This plug closes the rod end of a small air cylinder, guides its 10 mm rod and stops its piston after each 20 mm outward stroke, at 60 mm/s and 6 bar, at times 8 bar, which together with a 70 N pull on the rod loads it with up to 460 N. It sits in a 28 mm bore on a step, the datum, and a circlip holds it from 9.95 mm outward. Inward of the step the bore is 26 mm wide for 9 mm, with the air drilling in its side, then 25 mm; the piston must stop 7 mm inward of the step, and air must still reach its face. Fibre dust lies outside, and 320 are needed a year.

Rod seal, rod guide and outer seal must share one axis, so all are cut in one chucking from 6061 bar.

The body is 27.95 mm across and 9.95 mm long, which fills the space between step and circlip. An outer groove takes a 24 x 2 mm O-ring against the bore, and an inner one a 10 x 2 mm ring on the rod. They lie almost side by side, with 5.8 mm of metal between their floors, so the gland stays short.

Aluminium would wear under a sliding rod. A seat of 14 mm, 10 mm deep, therefore takes a bronze bush, and behind it the bore is 10.2 mm, so that the rod touches only bush and seal.

The inner end is a nose, 18 mm across and 7 mm long. The piston stops on it. Around it a ring of space 4 mm wide stays open to the air drilling, so pressure reaches the piston's face and drives it back.

The model, in CadQuery:

```python
"""Gland."""

import cadquery as cq

GLAND_D, GLAND_L, NOSE_D, NOSE_L, ROD_PASS = 27.95, 9.95, 18, 7, 10.2
GLAND_GROOVE, ROD_GROOVE, RING_W, GLAND_RING_Z, ROD_RING_Z = 24.8, 13.2, 2.65, 5, 6.4  # grooves for O-rings with 2 mm cords
ROD_BUSH = (10, 14, 10)

w = RING_W / 2
nose = cq.Workplane("XY").circle(NOSE_D / 2).extrude(-NOSE_L)
gland_groove = (
    cq.Workplane("XY", origin=(0, 0, GLAND_RING_Z - w))
    .circle(GLAND_D)
    .circle(GLAND_GROOVE / 2)
    .extrude(RING_W)
)
rod_groove = (
    cq.Workplane("XY", origin=(0, 0, ROD_RING_Z - w))
    .circle(ROD_GROOVE / 2)
    .extrude(RING_W)
)

gland = (
    cq.Workplane("XY")
    .circle(GLAND_D / 2)
    .extrude(GLAND_L)
    .faces("<Z")
    .edges()
    .chamfer(0.4)
    .union(nose)
    .faces("<Z")
    .workplane(origin=(0, 0, 0))
    .cboreHole(ROD_PASS, ROD_BUSH[1], ROD_BUSH[2])
    .faces("<Z")
    .edges()
    .chamfer(0.4)
    .cut(gland_groove)
    .cut(rod_groove)
)

result = gland
```
